The jaws of a small underwater gripper slide on two steel rods under its palm. Design the piece that holds the rods' ends, one on each side of the hand; twenty a year.

Use the point midway between the two rods as datum, on the hand's mid-plane. The rods are 5 mm in diameter and 105 long, 6 mm above and below the datum. The palm's flat underside is 10.8 mm above it. A lip on the palm comes down 5.5 mm ahead of it. A 3.4 mm hole in the palm, 6.5 mm behind the datum and 51.8 to the side, is yours to use.

The open jaws reach 48.3 mm from the mid-plane, and the palm's edge is at 55. At full grip each rod end pushes about 50 N fore or aft. Silt and salt water get everywhere, and the rods must come out for cleaning.

Between open jaw and palm edge there are 6.7 mm, so the block is 6.4 mm thick and flush with the edge, which leaves 0.3 mm to the jaw. Sintered nylon doesn't rust, and prints such a small piece with its holes. They can come out 0.2 mm tight, though, and the rods have only 0.1 mm of play: a hole of 4.9 mm wouldn't take them. So before assembly, both rod holes are cleaned out to 5.1 mm with a flat-ended drill, no deeper than printed.

Two blind holes of 5.1 mm, 12 mm apart, take the rods. They are 4.2 mm deep, and the rods enter by 3.9: closed ends on both sides keep the rods in without clips. A small countersink guides them in, and takes 0.45 mm of that length. 50 N on a rod end bears on the plastic with about 50/(5·3.45) = 2.9 MPa.

The block is 16 mm long and 21.6 high. Its top lies on the palm's underside and its front against the lip. So one screw is enough: the two faces stop it from turning. The screw's 2.3 mm pilot runs down 6.5 mm behind the rods, with 2.8 mm of nylon between. Take out that screw, and block and rods slide off for cleaning. The block is symmetrical top to bottom, so it fits either side.

The model, in FreeCAD:

```python
"""Rod block. Holds the ends of both guide rods, under the palm and against its lip; its inner face is y = 0, 48.6 from the hand's mid-plane. x runs forward, with the rods at 91.5; z = 0 is midway between them."""

import FreeCAD as App
import Part
from FreeCAD import Vector

PILOT = 2.3
PALM_Z = 13
PALM_T = 4
PALM_X = (41, 100)
PALM_W = 110
PALM_LIP = (3, 11)
PALM_STRIP = (19, 6.5)
GUIDE_D, GUIDE_X, GUIDE_Z, GUIDE_L = 5, 91.5, (5.7, -6.3), 105  # two rods under the palm
ROD_BLOCK_T, ROD_BLOCK_SCREW = 6.4, 85
PALM_TOP, ROD_BLOCK_Y = PALM_Z + PALM_T, PALM_W / 2 - ROD_BLOCK_T

middle = sum(GUIDE_Z) / 2
back, front, half = PALM_X[1] - PALM_STRIP[0], PALM_X[1] - PALM_LIP[0], PALM_TOP - PALM_STRIP[1] - middle
block = Part.makeBox(front - back, ROD_BLOCK_T, 2 * half, Vector(back, 0, -half))
for z in GUIDE_Z:
    mouth = Vector(GUIDE_X, 0, z - middle)
    sink = GUIDE_D / 2 + 0.5
    block = block.cut(Part.makeCylinder((GUIDE_D + 0.1) / 2, GUIDE_L / 2 - ROD_BLOCK_Y + 0.3, mouth, Vector(0, 1, 0)))  # before assembly, clean both out to 5.1 with a flat-ended drill, no deeper than printed
    block = block.cut(Part.makeCone(sink, 0, sink, mouth, Vector(0, 1, 0)))  # 90 degrees
block = block.cut(Part.makeCylinder(PILOT / 2, 2 * half + 2, Vector(ROD_BLOCK_SCREW, ROD_BLOCK_T / 2, -half - 1)))

result = block.removeSplitter()
Part.show(result)
```
